Where each arm of a spraying drone enters the plastic shell, something must cover the opening, carry its seal and stop the arm at the right depth as it is pushed in.

Distances run along the arm from the drone's centre. The frame's outer clamp has its outer face at 166 mm: that is the stop. The shell's outer face is at 181 mm, with a 37 mm hole that may sit a little off centre. A joint barrel 35 mm across begins at 186 mm. The arm itself is a laminate tube, 30 mm across, ±0.1. A foam ring 3 mm thick and 8 mm long goes in the hole, and should be squeezed by a third.

Expect spray and washing. The only load is the push of assembly. 2,000 a year, four to a drone.

Everything here is round about the tube, so it's a turned part, in 6061 that is anodised against the spray. The length follows from the stop and the barrel: 186 - 166 = 20 mm, so it fills the space and passes the push straight to the clamp.

Squeezed by a third, the foam is 2 mm thick. In a 37 mm hole that gives a neck of 33 mm. The bore is 30.3 mm, which leaves a glue line round the largest tube and 1.35 mm of wall.

A 49 mm flange laps the hole by 6 mm all round and hides any offset. It starts 15.6 mm along, which leaves 0.6 mm to the formed shell so that the two don't rub. Outside, its rim is rounded 2.5 mm and the face runs down to the barrel's 35 mm.

The model, in FreeCAD:

```python
"""Root collar. x runs outward along the arm from the end that meets the clamp, 166 mm from the drone's centre."""

import FreeCAD as App
import Part
from FreeCAD import Vector

EDGE = 0.5  # chamfer on ends and mouths
BOND = 0.3
CLAMP_T = 8
CLAMP_AT = (100, 162)  # along the arm
TUBE_D = 30
TUBE_SEAT = TUBE_D + BOND
HINGE_AT = 263
COLLAR_D, COLLAR_NECK, COLLAR_RIM, COLLAR_ROUND = 49, 33, 3.5, 2.5
COLLAR_GAP = 0.6  # to the formed shell
BARREL_D = 35
BARREL_END = -77
SHELL_CORNER = 181


def lathe_section(outside, inside):
    """Half of the section, with the axis along x."""
    rows = outside + inside[::-1]
    points = [Vector(x, d / 2, 0) for x, d in rows]
    return Part.Face(Part.makePolygon(points + points[:1]))


COLLAR_FROM = CLAMP_AT[1] + CLAMP_T / 2  # the arm is pushed in until its collar meets the outer clamp
COLLAR_BACK = SHELL_CORNER + COLLAR_GAP - COLLAR_FROM
COLLAR_L = HINGE_AT + BARREL_END - COLLAR_FROM
COLLAR_OUTSIDE = [(0, COLLAR_NECK - 2 * EDGE), (EDGE, COLLAR_NECK), (COLLAR_BACK, COLLAR_NECK), (COLLAR_BACK, COLLAR_D), (COLLAR_BACK + COLLAR_RIM, COLLAR_D), (COLLAR_L, BARREL_D)]
COLLAR_INSIDE = [(0, TUBE_SEAT), (COLLAR_L - EDGE, TUBE_SEAT), (COLLAR_L, TUBE_SEAT + 2 * EDGE)]

section = lathe_section(COLLAR_OUTSIDE, COLLAR_INSIDE)
collar = section.revolve(Vector(0, 0, 0), Vector(1, 0, 0), 360)

rim = [
    e for e in collar.Edges
    if isinstance(e.Curve, Part.Circle)
    and abs(e.Curve.Center.x - COLLAR_BACK - COLLAR_RIM) < 1e-4
    and abs(e.Curve.Radius - COLLAR_D / 2) < 1e-4
]
collar = collar.makeFillet(COLLAR_ROUND, rim)

result = collar
Part.show(result)
```
